Filled boxes, 90 long, 60 wide and 20 mm high, lie in a stack and are pushed out from the bottom one by one. This part is the front of that stack's tower. The operator must see how full it is and be able to reach the lowest two boxes.

Measure from the tower's centre line and the deck. The lowest box lies 16 mm up; thirty make a full stack. Two end walls, each 8 mm thick, have their middles 51 mm left and right. Their front edges are 31 mm in front of the centre and have M4 threads at 82, 343 and 643 mm. A foot block stands in front of the part, from 0 to 12 mm high, with M4 threads 39 mm left and right at 6 mm.

A jammed box can push the tower along with 60 N, half of it through this side. 25 a year.

Thirty boxes reach 16 + 600 = 616 mm, so a plate 660 mm high holds the full stack. It is 112 mm wide, enough to cover both end walls. With its inner face on their edges, a box has 1 mm of play at the front.

The lowest two boxes end at 56 mm. A notch 46 wide and 56 mm high opens exactly these to a finger. Two windows of the same width show the rest. The bars left between and above the openings lie at the heights of the M4 screws, and strips of 33 mm remain at the sides.

Six-millimetre 6061-T6, cut by laser and drilled in a jig, carries the 30 N easily. The foot block's screws enter from the inside, so I countersink them and nothing stands out toward the boxes. The six wall screws have plain holes. The plate is anodised black.

CAD program (build123d, mm):

```python
"""Tower front."""

from typing import NamedTuple
from build123d import *

RIGHT = (1, 0, 0)
REAR = (0, 1, 0)
FRONT = (0, -1, 0)
UP = (0, 0, 1)
CUT = Mode.SUBTRACT
TOWER_W = 112
TOWER_H = 660
TOWER_T = 6
TOWER_Y = 31
WINDOW_W, WINDOWS, NOTCH_H, TIE_Z = 46, ((108, 317), (367, 618)), 56, (82, 343, 643)
WALL_X, WALL_T = 47, 8  # the walls stand further apart than a pack's diagonal, so that a tipped pack can't wedge
SOLE_T = 12
STACK_EYE = (-39, 26)
CLEAR = {3: 3.4, 4: 4.5, 5: 5.5, 6: 6.6, 8: 9, 10: 11}
HEADS = {"Cap": {3: (5.5, 3, 2.5), 4: (7, 4, 3), 5: (8.5, 5, 4), 6: (10, 6, 5)},
         "Button": {3: (5.7, 1.65, 2), 4: (7.6, 2.2, 2.5), 5: (9.5, 2.75, 3), 6: (10.5, 3.3, 4)},
         "Sunk": {3: (6.72, 1.86, 2), 4: (8.96, 2.48, 2.5), 5: (11.2, 3.1, 3), 6: (13.44, 3.72, 4)},
         "Hex": {6: (10, 4, 10)}, "Set": {4: (4, 0, 2), 6: (6, 0, 3)}, "Thumb": {5: (20, 4, 0), 6: (24, 5, 0)}, "Star": {6: (30, 20, 0)}, "Wing": {6: (36, 30, 0)}}


class Screws(NamedTuple):
    """A pattern of like screws: the points under their heads and the way their shanks point."""
    kind: str
    d: int
    length: float
    way: tuple
    points: list
    black: bool = False

    def along(self, *xs):
        """The pattern at each of these stations."""
        return self._replace(points=[(x + dx, y, z) for dx in xs for x, y, z in self.points])

    def on(self, side):
        """A pattern of the front side (-1), as it is there or on the rear side (1)."""
        return self._replace(way=(self.way[0], -side * self.way[1], self.way[2]), points=[(x, -side * y, z) for x, y, z in self.points])

    def lifted(self, by):
        """The pattern with washers of this thickness under its heads."""
        return self._replace(points=[tuple(v - w * by for v, w in zip(p, self.way)) for p in self.points])

    def only(self, x0, x1):
        return self._replace(points=[p for p in self.points if x0 < p[0] < x1])


def grid(xs, ys, zs):
    """All points with these coordinates; each is a number or several."""
    xs, ys, zs = (v if isinstance(v, (tuple, list)) else (v,) for v in (xs, ys, zs))
    return [(x, y, z) for x in xs for y in ys for z in zs]


def pair(pitch, middle=0):
    return middle - pitch / 2, middle + pitch / 2


SOLE_SCREWS = Screws("Sunk", 4, 16, FRONT, grid(pair(78), -TOWER_Y, SOLE_T / 2))
TIE_SCREWS = Screws("Button", 4, 16, REAR, grid(pair(2 * WALL_X + WALL_T), -TOWER_Y - TOWER_T, TIE_Z))
BASE = (Align.CENTER, Align.CENTER, Align.MIN)


def across(axis, at):
    """The sketch plane square to an axis. Its coordinates are y, z for X; x, z for Y; x, y for Z."""
    return {"X": Plane.YZ.offset(at), "Y": Plane.XZ.offset(-at), "Z": Plane.XY.offset(at)}[axis]


def pull(sketch, axis, a, b, mode=Mode.ADD):
    extrude(sketch.sketch, b - a, dir={"X": RIGHT, "Y": REAR, "Z": UP}[axis], mode=mode)


def prism(axis, a, b, corners, mode=Mode.ADD):
    """An outline extruded from a to b. A corner is (u, v) or (u, v, radius)."""
    with BuildSketch(across(axis, a)) as outline:
        Polygon(*[c[:2] for c in corners], align=None)
        for c in corners:
            if len(c) > 2 and c[2]:
                fillet(outline.vertices().sort_by_distance((*c[:2], 0))[0], c[2])
    pull(outline, axis, a, b, mode)


def rect(u0, u1, v0, v1, r=0):
    return [(u0, v0, r), (u1, v0, r), (u1, v1, r), (u0, v1, r)]


def mirrored(half):
    """An outline from its right half."""
    return [*half, *[(-c[0], *c[1:]) for c in reversed(half)]]


def rod(at, way, d, length, mode=Mode.ADD):
    with Locations(Plane(at, z_dir=way)):
        Cylinder(d / 2, length, align=BASE, mode=mode)


def lathe(at, way, profile, mode=Mode.ADD):
    """A profile of (radius, height) revolved about the line through at along way."""
    out = Plane(at, z_dir=way).x_dir
    with BuildSketch(Plane(at, x_dir=out, z_dir=out.cross(Vector(way)))) as outline:
        Polygon(*profile, align=None)
    revolve(outline.sketch, Axis(at, way), mode=mode)


def clearance(*patterns):
    for s in patterns:
        for p in s.points:
            rod(p, s.way, CLEAR[s.d], s.length, CUT)
            if s.kind == "Sunk":
                r = HEADS["Sunk"][s.d][0] / 2
                lathe(p, s.way, [(0, 0), (r, 0), (0, r)], CUT)


side = -1

faces = sorted((side * TOWER_Y, side * (TOWER_Y + TOWER_T)))
with BuildPart() as plate:
    prism("Y", *faces, mirrored([(WINDOW_W / 2, NOTCH_H, 3), (WINDOW_W / 2, 0), (TOWER_W / 2, 0), (TOWER_W / 2, TOWER_H, 3)]))
    for low, high in WINDOWS:
        prism("Y", *faces, rect(*pair(WINDOW_W), low, high, 3), CUT)
    clearance(TIE_SCREWS.on(side), SOLE_SCREWS.on(side))
    if side > 0:
        rod((STACK_EYE[0], faces[0], STACK_EYE[1]), REAR, 8, TOWER_T, CUT)  # M8 x 1

result = plate.part
```
